- Job: one of two parallel arms on a rocking shaft. Together they press the eye of a spring-damper in a rover's suspension.
- Shaft: 15.875 mm diameter; the arm is fixed to it for good.
- Damper screw: M6, parallel to the shaft, 70.1 mm from its axis. The eye between the arms is 18 mm wide.
- A cross web joins the arms. Its tab, 7 mm along the arm and 2.66 mm across, is centred 19 mm from the shaft's axis, on the line to the screw, and enters the arm by 2 mm.
- Load: up to 1.1 kN along the damper, square to the arm, shared by both arms.
- Motion: 14° each way.
- Room: beside the shaft, 3.8 mm from the eye's face outward, where the shaft steps down to its bearing; at the damper screw, head and nut may stand out further. A deck lies 18 mm above the screw's axis.
- Outdoors, in sand and dust.
- 24 a year.

The arm is a flat lever welded to a steel shaft, so I cut it by laser from 2.66 mm S235, which welds readily and leaves over 1 mm of the 3.8 mm room. That is too little for a weld bead next to the bearing, so the arm is welded to the shaft on the eye's side.

The outline tapers from a 14 mm radius at the shaft to 9 mm at the screw, as the bending moment does. The shaft's hole is 0.2 mm wide of the bar, so the arm slides on before welding. A 7.3 x 2.96 mm slot takes the web's tab. Its 0.3 mm of play would let the screw's hole wander by 0.55 mm each way, so a close pin through both arms' screw holes sets their angle in the jig.

At the shaft's edge, 550 N × 62 mm over a section modulus of about 321 mm³ gives 106 MPa, under half of the steel's 235 MPa yield. Beside the web's slot it is about 100 MPa. A 19 x 9 mm slot further out removes weight where the moment is lower. The stress is highest beside it: 550 N × 32 mm over 213 mm³ gives 83 MPa, and the shear also bends the two strips, each with 275 N × 5 mm over 23 mm³, which adds 60 MPa. The sum, about 143 MPa, is 61% of the yield, so the arm holds. The edges are tumbled, and the arm is powder coated once the crank is welded.

The part in build123d (millimetres):

```python
"""Short arm."""

import math
from build123d import *

ARM_T = 2.66
PIVOT_X = 162
PIVOT_Z = 286
CRANK_D = 15.875
HEEL_R = 6
WEB_AT = 19
WEB_TAB = 7
DAMPER_Y = 340
DAMPER_Z = 356
DAMPER_X = 23
DAMPER_L = 135
X = Vector(1, 0, 0)


def polar(r, degrees, z=0):
    return Vector(r * math.cos(math.radians(degrees)), r * math.sin(math.radians(degrees)), z)


DAMPER_OUT = Vector(DAMPER_X + DAMPER_L, DAMPER_Y, DAMPER_Z)
tip = DAMPER_OUT
holes = 1
heel = None
web = True

length = math.hypot(tip.X - PIVOT_X, tip.Z - PIVOT_Z)
lean = math.degrees(math.asin((14 - 9) / length))
with BuildPart() as part:
    with BuildSketch():
        Circle(14)
        with Locations((length, 0)):
            Circle(9)
        Polygon(polar(14, lean - 90), polar(9, lean - 90) + X * length, polar(9, 90 - lean) + X * length, polar(14, 90 - lean), align=None)
        if heel:
            SlotCenterPoint(heel / 2, heel, 2 * HEEL_R)
        Circle(CRANK_D / 2 + 0.1, mode=Mode.SUBTRACT)
        with Locations((length, 0)):
            Circle(3.15, mode=Mode.SUBTRACT)
        with Locations(*[(length * (k + 1) / (holes + 1) + 3, 0) for k in range(holes)]):
            SlotOverall(19, 9, mode=Mode.SUBTRACT)
        if web:
            with Locations((WEB_AT, 0)):
                Rectangle(WEB_TAB + 0.3, ARM_T + 0.3, mode=Mode.SUBTRACT)
    extrude(amount=ARM_T)

result = part.part
```
